Two ballast pieces level an underwater vehicle in the water. Each should pull down with about 5 N in sea water.

They bolt side by side to the inner face of the rear cross member, which is 500 mm long and 30 mm high. Its M4 slot runs 7.5 mm below its top edge. Both must slide along it, with at least 150 mm of travel between them in all. Nothing may rise above the top edge, and nothing may stand more than 25 mm off the face, screw heads included.

The cross member is anodised aluminium and the vehicle lives in salt water. Six pieces a year.

Five newtons in sea water needs about 0.6 kg of steel. A bar of 160 by 30 by 16 mm has 76 cm³, so 0.61 kg in air and (0.61 − 0.08) × 9.81 = 5.2 N in the water. Lead would be smaller, but it is soft under screw heads and unpleasant to handle; there is room for steel.

The 30 mm height matches the cross member, so the bar ends at its top edge. Two bars take 320 of the 500 mm and leave 180 to slide. With a 4 mm screw head each stands 20 mm off the face.

Two 4.5 mm holes, 120 mm apart, lie 7.5 mm above the bar's middle, in line with the slot. The piece is sawn from 316 flat bar and drilled. Paint covers most of the steel, which limits the galvanic attack on the aluminium.

CAD program (build123d, mm):

```python
"""Trim weight, lying on the side that meets the cross member: y runs up from the bar's middle, z away from the cross member's face."""

from collections import namedtuple
from functools import cache
from build123d import *

Bore = namedtuple("Bore", "at along d depth tap seat fine ream", defaults=(0, None, 0, 0))
DOWN = (0, 0, -1)
ON_FLOOR = (Align.CENTER, Align.CENTER, Align.MIN)
PITCH = {2.5: 0.45, 3: 0.5, 4: 0.7, 5: 0.8, 6: 1}
CLEAR = {2.5: 2.9, 3: 3.4, 4: 4.5, 5: 5.5, 6: 6.6}
RAIL = 15
WEIGHT = (160, 30, 16)
WEIGHT_SCREW = 60
WEIGHT_HOLES = [Bore((s * WEIGHT_SCREW, RAIL / 2, WEIGHT[2]), DOWN, CLEAR[4], WEIGHT[2]) for s in (-1, 1)]


def outline(corners, plane=Plane.XY):
    """A polygon with its corners rounded or chamfered."""
    with BuildSketch(plane) as sketch:
        turn = sum(a[0] * b[1] - b[0] * a[1] for a, b in zip(corners, [*corners[1:], corners[0]]))
        Polygon(*[c[:2] for c in (corners if turn > 0 else corners[::-1])], align=None)
        for x, y, size in (c for c in corners if len(c) > 2):
            corner = sketch.vertices().sort_by_distance((x, y, 0))[0]
            fillet(corner, size) if size > 0 else chamfer(corner, -size)
    return sketch.sketch


def core_of(hole):
    if hole.ream:
        return round(hole.d) - 0.2
    return round(hole.d - (hole.fine or PITCH[hole.d]), 2) if hole.tap else hole.d


@cache
def hole_shape(d, core, depth, tap, seat):
    steps = [*([seat] if seat else []), *([(d, tap)] if tap else []), *([(core, depth)] if tap < depth else [])]
    corners, z = [(0, -1)], -1
    for wide, end in steps:
        corners, z = [*corners, (wide / 2, z), (wide / 2, end)], end
    with BuildPart() as cutter:
        revolve(outline([*corners, (0, depth + 0.3 * core)], Plane.XZ), Axis.Z)
    return cutter.part


def drill(holes):
    """Holes with the drill's point; threads stand at their major diameter."""
    cutters = [Plane(h.at, z_dir=h.along).location * hole_shape(h.d, core_of(h), h.depth, h.tap or h.ream, h.seat) for h in holes]
    add(cutters, mode=Mode.SUBTRACT)


with BuildPart() as weight:
    Box(*WEIGHT, align=ON_FLOOR)
    drill(WEIGHT_HOLES)

result = weight.part
```
